Inside an open linear bearing, this piece guides four closed loops of 24 steel balls, 2.5 mm each, round a 16 mm shaft. Angles count from the top and radii from the shaft's axis. Loaded rows run at 45° and 115° on both sides, at a radius of 9.25 mm, and the balls return on the side nearer the top, at least 1 mm clear of the shaft. The steel sleeve around it has a 24 mm bore with a land over each loaded row, at a radius of 10.5 mm. Each land spans 6° toward the return row and 10° away from it, then slopes back to the bore at 26° and 12°. Stops stand 33.8 mm apart. The sleeve is open over 80° at the bottom and must meet the shaft's support before this piece does. The balls must stay in when the shaft is withdrawn. It runs in grease at 0 to 60 °C; 40,000 a year.

Four curved tracks in one small body, 40,000 times a year, point to injection moulding, and acetal slides well against steel and suits the grease.

Each track is a flat oval with 23 mm straights and turns of 2.5 mm radius. Because it is flat, the return row lies further out, at 10.5 mm, and clears the shaft by about 1.2 mm. Each turn just holds three balls, and each 23 mm straight holds nine with 0.5 mm over, so 24 balls have about 1 mm of slack.

A slit 2.1 mm wide lets loaded balls touch the shaft but not fall through. It follows them into the turns and ends in blunt noses that lift them onto the track's floor.

Four mould slides, 90° apart, form the tracks, so the lower ones lean 20° to suit. The bore, 16.3 mm at the middle, and the opening are drafted toward both ends. Channels 0.15 mm clear of the sleeve's lands key the piece, and its 86° opening stands back behind the sleeve's edges.

CAD program (CadQuery, mm):

```python
"""Retainer. Four oval tracks, whose walls reach up to the sleeve's lands and their slopes.
The shaft's axis is z, with the origin midway along the piece; the top is +y and the opening faces -y."""

from math import cos, radians, sin, sqrt, tan
import cadquery as cq

SHAFT_D = 16
BUSH_D = 28
BUSH_L = 37
INNER_OPEN_ANGLE = 86  # wider than the sleeve's, so that only the sleeve meets the shaft's support
BALL_D = 2.5
BALL_PLAY = 0.01  # on the diameter, before the bearing's play is adjusted
ROW_ANGLES = (45, 115)  # loaded rows, to each side of the top
STRAIGHT, TURN_R, TRACK_W = 23, 2.5, 2.7  # oval ball track
SLIT_W, SLIT_R, SLIT_REACH = 2.1, 0.8, 3.5  # the slit ends so far to the side of its loaded row
LAND_EDGES, LAND_ROOTS = (-6, 10), (-26, 12)  # degrees from the loaded row, negative toward its return row
RELIEF_D = 24
RETAINER_L, RETAINER_BORE, RETAINER_PLAY = 33.5, 16.3, 0.15
SLIDE_ANGLES = (45, 135)  # the mould's slides that form the tracks, to each side of the top
BORE_DRAFT, TRACK_DRAFT = 0.6, 2  # degrees a side
PITCH_R = (SHAFT_D + BALL_D) / 2
LAND_D = SHAFT_D + 2 * BALL_D + BALL_PLAY
ENDS = [cq.Location((0, 0, 0), (0, 1, 0), turn) for turn in (0, 180)]
CIRCUITS = [side * cq.Location((0, 0, 0), (0, 0, 1), -angle)
            for side in ENDS for angle in ROW_ANGLES]  # each with its loaded row on +y
TRACK_PLANE = cq.Plane((-TURN_R, PITCH_R, 0), xDir=(0, 0, 1), normal=(0, 1, 0))


def slanted_prism(section, start, reach):
    """A sketch moved to start and extruded along the vector reach, which need not be square to it."""
    face = section.reset().faces().val()
    return cq.Workplane(obj=cq.Solid.extrudeLinear(face, reach).translate(start))


def wedge(angle, toward=90):
    """A sector about the bush's axis that reaches well past the bush."""
    rim = [(2 * BUSH_D * cos(radians(toward + a)), 2 * BUSH_D * sin(radians(toward + a)))
           for a in (-angle / 2, 0, angle / 2)]
    return cq.Sketch().polygon([(0, 0), *rim, (0, 0)])


OPENING = wedge(INNER_OPEN_ANGLE, toward=-90)


def land_section():
    """A land on +y, drawn on to the axis. Its long slope roofs the turns and leads the balls down; its steep side keys the retainer."""
    sides = [[(d / 2 * sin(radians(angle)), d / 2 * cos(radians(angle)))
              for d, angle in ((LAND_D, edge), (RELIEF_D, root), (BUSH_D, root))]
             for edge, root in zip(LAND_EDGES, LAND_ROOTS)]
    return cq.Workplane("XY").polyline([(0, 0), *sides[1], *reversed(sides[0])]).close()


def retainer_hollow():
    """The bore and the opening, drafted from the middle to one end."""
    spread = RETAINER_L / 2 * tan(radians(BORE_DRAFT))
    rise = spread / sin(radians(INNER_OPEN_ANGLE / 2))  # of the wedge's tip, which sets both its sides back by the spread
    opening = slanted_prism(OPENING, cq.Vector(0, 0, 0), cq.Vector(0, rise, RETAINER_L / 2))
    bore = cq.Workplane(
        obj=cq.Solid.makeCone(RETAINER_BORE / 2, RETAINER_BORE / 2 + spread, RETAINER_L / 2)
    ).rotate((0, 0, 0), (0, 0, 1), -90)
    return opening.union(bore)


def oval_band(width):
    return (
        cq.Sketch()
        .slot(STRAIGHT, 2 * TURN_R + width)
        .slot(STRAIGHT, 2 * TURN_R - width, mode="s")
    )


def ball_track(lean):
    """An oval trough that opens toward its slide, which leans by this angle. A slit narrower than a ball follows
    the loaded row into both turns, and ends at blunt noses that lift the balls onto the floor."""
    lip_depth = sqrt(TRACK_W ** 2 - SLIT_W ** 2) / 2
    oval = (
        cq.Workplane("XY")
        .moveTo(-STRAIGHT / 2, TURN_R)
        .lineTo(STRAIGHT / 2, TURN_R)
        .threePointArc((STRAIGHT / 2 + TURN_R, 0), (STRAIGHT / 2, -TURN_R))
        .lineTo(-STRAIGHT / 2, -TURN_R)
        .threePointArc((-STRAIGHT / 2 - TURN_R, 0), (-STRAIGHT / 2, TURN_R))
        .close()
    )
    draft = radians(TRACK_DRAFT)
    foot_x, foot_y = TRACK_W / 2 * cos(draft), -TRACK_W / 2 * sin(draft)
    top_x, top_y = foot_x + BALL_D * sin(draft), foot_y + BALL_D * cos(draft)
    track = (
        cq.Workplane("YZ", origin=(-STRAIGHT / 2, TURN_R, 0))
        .moveTo(-foot_x, foot_y)
        .threePointArc((0, -TRACK_W / 2), (foot_x, foot_y))
        .lineTo(top_x, top_y)
        .lineTo(-top_x, top_y)
        .close()
        .sweep(oval)
    )
    if lean:
        slope = radians(lean + TRACK_DRAFT)
        track = track.union(slanted_prism(
            oval_band(BALL_D),
            cq.Vector(0, 0, -BALL_D / 2 * tan(radians(lean))),
            cq.Vector(0, sin(slope), cos(slope)) * BALL_D,
        ))
    slit = (
        oval_band(SLIT_W)
        .push([(0, -SLIT_REACH)])
        .rect(BUSH_L, 2 * TURN_R, mode="s")
        .reset()
        .vertices("<Y")
        .fillet(SLIT_R)
    )
    reach = cq.Vector(0, sin(radians(lean)), cos(radians(lean))) * (2 * lip_depth)
    return track.union(slanted_prism(slit, cq.Vector(0, 0, -lip_depth) - reach, reach * 2))


keyway = (
    land_section()
    .offset2D(RETAINER_PLAY, "intersection")
    .extrude(RETAINER_L, both=True)
    .cut(cq.Workplane("XY").circle(LAND_D / 2 - RETAINER_PLAY).extrude(RETAINER_L, both=True))
)
tracks = [ball_track(slide - row).val().moved(cq.Location(TRACK_PLANE))
          for slide, row in zip(SLIDE_ANGLES, ROW_ANGLES)]
retainer = (
    cq.Workplane("XY", origin=(0, 0, -RETAINER_L / 2))
    .circle(RELIEF_D / 2 - RETAINER_PLAY)
    .extrude(RETAINER_L)
    .rotate((0, 0, 0), (0, 0, 1), -90)
)
hollow = retainer_hollow().val()
for end in ENDS:
    retainer = retainer.cut(cq.Workplane(obj=hollow.moved(end)))
for circuit, track in zip(CIRCUITS, 2 * tracks):
    retainer = retainer.cut(cq.Workplane(obj=keyway.val().moved(circuit)))
    retainer = retainer.cut(cq.Workplane(obj=track.moved(circuit)))

result = retainer
```
